A robot's wrist must swing its tool plate from upright to facing down. Design the swinging body.

Datum: the pivot, with b forward and z up while the tool is upright. Side plates stand 48.3 mm apart. The pivot pin is 8 mm and runs in two flanged bushes, 10 mm outside, 9.5 mm long, flange 1 mm. An air cylinder above pushes a rod eye down by 40 mm onto an 8 mm crank pin at b 20, z 20, which ends at b 20, z −20. The eye is 11.6 mm wide, 8 mm in radius and reaches 30 mm from the crank pin's axis; behind it comes a 12 mm rod.

The tool plate bears at b 42, with M5 screws at x ±15, z ±10 and 4 mm dowels at x ±15, z 0. A tie bar fills b −21 to −5 from z 33 up. Loads: 616 N from the rod; a 3 kg tool centred 152 mm out. 300 a year.

Over 90 degrees the rod swings, seen from the block, from pointing up to pointing backward. So the slot for its eye is open at the top and runs out through the rear. It is 12 mm wide, with its floor at z 9: 3 mm under the eye and 4 mm above the pivot bore. The sloping back ends just short of the 12 mm rod at full swing.

The body is 46 mm wide; with two bush flanges it fills 48 of the 48.3 mm. The crank pin is pressed into both cheeks beside the slot. A 40 mm pin bears there over 28 mm: 616 / (8 x 28) = 2.8 MPa, light work for 6061-T6.

It is milled from the block. Both pin bores are reamed in one set-up, because their distance and parallelism set the tool's angle. The front face is 50 mm high to back the tool plate.

CAD program (FreeCAD, mm):

```python
"""Flip block."""

import math

import FreeCAD as App
import Part
from FreeCAD import Vector

LEAD_IN = 0.4  # chamfer on seats and pins
PITCH = {3: 0.5, 4: 0.7, 5: 0.8, 6: 1, 8: 1.25, 10: 1.5}  # ISO coarse threads
WEST = (-1, 0, 0)
FRONT = (0, -1, 0)
DOWEL_PRESS = 0.02
CRANK = 20
WRIST_PIN = 8
FLIP_W, FLIP_FACE, FLIP_SLOT, FLIP_SLOT_L, FLIP_SLOT_FLOOR = 46, 42, 12, 72, 9
FLIP_OUTLINE = [(FLIP_FACE, -20), (FLIP_FACE, 30), (12, 30, 10), (-12, 6, 12), (-12, -12, 10), (20, -12, 8), (28, -20, 3)]
BUSH_D = 10
TOOL_SCREWS, TOOL_DOWELS = [(a, z) for a in (-15, 15) for z in (-10, 10)], (-15, 15)
SMALL_DOWEL_D = 4
SMALL_DOWEL_IN = 7


def drilled(shape, points, way, d, depth):
    for p in points:
        shape = shape.cut(Part.makeCylinder(d / 2, depth, Vector(*p), Vector(*way)))
    return shape


def tapped(shape, points, way, d, depth, pitch=None):
    """A blind thread, and its core hole three pitches deeper."""
    pitch = pitch or PITCH[d]
    shape = drilled(shape, points, way, d, depth)
    return drilled(shape, points, way, round(d - pitch + 0.01, 1), depth + 3 * pitch)


def coned(shape, points, way, wide, narrow):
    for p in points:
        shape = shape.cut(Part.makeCone(wide / 2, narrow / 2, (wide - narrow) / 2, Vector(*p), Vector(*way)))
    return shape


def seat(shape, points, way, d, depth):
    """A reamed or bored hole with its lead-in."""
    shape = drilled(shape, points, way, d, depth)
    return coned(shape, points, way, d + 2 * LEAD_IN, d)


def outline(x, corners):
    """A closed shape through (y, z) corners at x; a third number rounds that corner."""
    points = [Vector(x, c[0], c[1]) for c in corners]
    edges = []
    starts, ends = [], []
    arcs = []
    for i, c in enumerate(corners):
        p = points[i]
        if len(c) > 2:
            r = c[2]
            back = (points[i - 1] - p).normalize()
            ahead = (points[(i + 1) % len(points)] - p).normalize()
            half = back.getAngle(ahead) / 2
            t = r / math.tan(half)
            middle = p + (back + ahead).normalize() * (r / math.sin(half) - r)
            starts.append(p + back * t)
            ends.append(p + ahead * t)
            arcs.append(Part.Arc(starts[-1], middle, ends[-1]).toShape())
        else:
            starts.append(p)
            ends.append(p)
            arcs.append(None)
    for i, arc in enumerate(arcs):
        if arc:
            edges.append(arc)
        edges.append(Part.makeLine(ends[i], starts[(i + 1) % len(starts)]))
    return Part.Face(Part.Wire(edges))


def slot(z, length, width, depth):
    """A round-ended slot along Y, centred on the origin and reaching down from z."""
    r = width / 2
    y = length / 2 - r
    edges = [
        Part.makeLine(Vector(r, -y, z), Vector(r, y, z)),
        Part.Arc(Vector(r, y, z), Vector(0, y + r, z), Vector(-r, y, z)).toShape(),
        Part.makeLine(Vector(-r, y, z), Vector(-r, -y, z)),
        Part.Arc(Vector(-r, -y, z), Vector(0, -y - r, z), Vector(r, -y, z)).toShape(),
    ]
    return Part.Face(Part.Wire(edges)).extrude(Vector(0, 0, -depth))


block = outline(-FLIP_W / 2, FLIP_OUTLINE).extrude(Vector(FLIP_W, 0, 0))
block = block.cut(slot(40, FLIP_SLOT_L, FLIP_SLOT, 40 - FLIP_SLOT_FLOOR))
block = drilled(block, [(FLIP_W / 2, 0, 0)], WEST, BUSH_D, FLIP_W)
for s in (-1, 1):
    block = coned(block, [(s * FLIP_W / 2, 0, 0)], (-s, 0, 0), BUSH_D + 2 * LEAD_IN, BUSH_D)
block = seat(block, [(FLIP_W / 2, CRANK, CRANK)], WEST, WRIST_PIN - DOWEL_PRESS, FLIP_W)
block = tapped(block, [(a, FLIP_FACE, z) for a, z in TOOL_SCREWS], FRONT, 5, 9)
block = seat(block, [(a, FLIP_FACE, 0) for a in TOOL_DOWELS], FRONT, SMALL_DOWEL_D - DOWEL_PRESS, SMALL_DOWEL_IN)

result = block
Part.show(result)
```
